- Purpose: closes the gap between a delivery robot's stereo camera and the opening in its front cover, and shades the lenses.
- Datum: centre of the camera's front face.
- Camera: 175 mm wide, 30 high, round ends, 43 deep, wrapped in 2 mm foam tape that must be squeezed.
- Behind it: a flat metal wall touches the camera's back, with one M4 thread 26 mm above the camera's axis.
- Cover: 3 mm thick, leaning back at about 45° and slightly crowned. On the camera's axis its skin is 17 mm in front of the datum. Seen from the front, its opening is 216 × 62 mm with 22 mm corners, centred 5 mm above the datum.
- Nothing may stand in front of the lenses.
- Outdoors, in rain and sun; visible, so it has to match the cover.
- Quantity: 60 a year.

The outline has to follow a sloping, crowned cover, and only 60 are needed, so it is printed in ASA.

Its face plate fills the opening with 0.8 mm to spare all round, and is bedded in sealant, which fills this seam and keeps the rain out. It lies from 3 mm under the cover's skin to 1 mm above it. A sleeve with 3.5 mm walls surrounds the camera, leaving 1 mm at the ends and 1.5 above and below, so the 2 mm tape is squeezed everywhere. The sleeve runs forward at least 15 mm past the camera's face as a hood. Its roof is 16.5 mm above the lenses' centres, so a hood of 3 mm would shade them only from a sun higher than 80°. At 15 mm its shadow reaches the lenses' centres at 48° and covers the whole of the 12 mm lenses from 56° up, and the upward view from their centres stays free as far as 48°.

One screw holds it. Its 15 mm boss reaches back to the metal wall, so tightening presses the boss on the wall and doesn't bend the face. The screw's head sits in a 10 mm counterbore, 15 mm from the wall.

The model, in CadQuery:

```python
"""Camera bezel.

Drawn in the robot's coordinates, with -y forward and z up: the brief's datum, the centre of the camera's front face, is at (0, -303, 638).
"""

import math
import cadquery as cq

CLEAR = {3: 3.4, 4: 4.5, 5: 5.5, 8: 9}  # clearance holes
WALL = 3
GAP = 0.8
CREASE = 198
OUTLINE = [
    (-375, 200, 38, 140), (-380, 300, 38, 142), (-379, 400, 37, 145), (-371, 480, 32, 145),
    (-351, 547, 28, 135), (-320, 600, 25, 119), (-282, 645, 21, 99), (-231, 685, 16, 76),
    (-174, 712, 12, 57), (-100, 727, 10, 47), (0, 729, 10, 46), (150, 728, 10, 46),
    (280, 726, 10, 45), (338, 723, 10, 44), (380, 706, 10, 43), (397, 665, 11, 44),
    (399, 610, 12, 48), (397, 520, 12, 52), (392, 400, 12, 54), (385, 290, 12, 54), (372, 200, 12, 54),
]
BEZEL_W, BEZEL_H, BEZEL_R, BEZEL_Z, BEZEL_SCREW_Z = 216, 62, 22, 643, 664
STEREO, STEREO_Y, STEREO_Z = (175, 30, 43), -303, 638  # width, height, depth; its face

RUN = [0]
for a, b in zip(OUTLINE, OUTLINE[1:]):
    RUN.append(RUN[-1] + math.dist(a[:2], b[:2]))


def crease_normals():
    crease = cq.Edge.makeSpline([cq.Vector(0, y, z) for y, z, *_ in OUTLINE], parameters=RUN)
    return [cq.Vector(1, 0, 0).cross(crease.tangentAt(run, mode="parameter")) for run in RUN]


def side_view(x, offsets, foot):
    """The crease, moved outward row by row and closed at the height foot."""
    points = [
        (y + normal.y * by, z + normal.z * by)
        for (y, z, *_), normal, by in zip(OUTLINE, crease_normals(), offsets)
    ]
    chin, tail = points[0], points[-1]
    return (
        cq.Workplane("YZ", origin=(x, 0, 0))
        .spline(points, parameters=RUN)
        .lineTo(tail[0], foot)
        .lineTo(chin[0], foot)
        .close()
        .val()
    )


def crown_offsets(x, depth):
    return [crown * (1 - (x / CREASE) ** 2) - depth * math.hypot(1, 2 * crown * x / CREASE**2) for _, _, crown, _ in OUTLINE]


def crown_section(x, depth):
    return side_view(x, crown_offsets(x, depth), 170 - depth)


def crown_body(depth=0):
    """Nose, roof and tail as one solid, this deep under the skin."""
    past = CREASE + 10 + depth
    return cq.Workplane(obj=cq.Solid.makeLoft([crown_section(x, depth) for x in (-past, 0, past)]))


width, height, depth = STEREO
back = cq.Workplane("XZ", origin=(0, STEREO_Y + depth, 0))

bezel = (
    back.moveTo(0, BEZEL_Z)
    .rect(BEZEL_W - 2 * GAP, BEZEL_H - 2 * GAP)
    .extrude(100)
    .edges("|Y")
    .fillet(BEZEL_R - GAP)
    .cut(crown_body(WALL))
    .union(back.moveTo(0, STEREO_Z).slot2D(width + 9, height + 10).extrude(100))
    .union(back.moveTo(0, BEZEL_SCREW_Z).circle(15 / 2).extrude(50))
    .intersect(crown_body(-1))
)

# the hood shades the lenses' centres from a sun above 48 degrees
bezel = bezel.union(back.moveTo(0, STEREO_Z).slot2D(width + 9, height + 10).extrude(depth + 15))

bezel = (
    bezel.cut(back.moveTo(0, STEREO_Z).slot2D(width + 2, height + 3).extrude(100))
    .cut(back.moveTo(0, BEZEL_SCREW_Z).circle(CLEAR[4] / 2).extrude(15))
    .cut(back.workplane(offset=15).moveTo(0, BEZEL_SCREW_Z).circle(10 / 2).extrude(50))
)

result = bezel
```
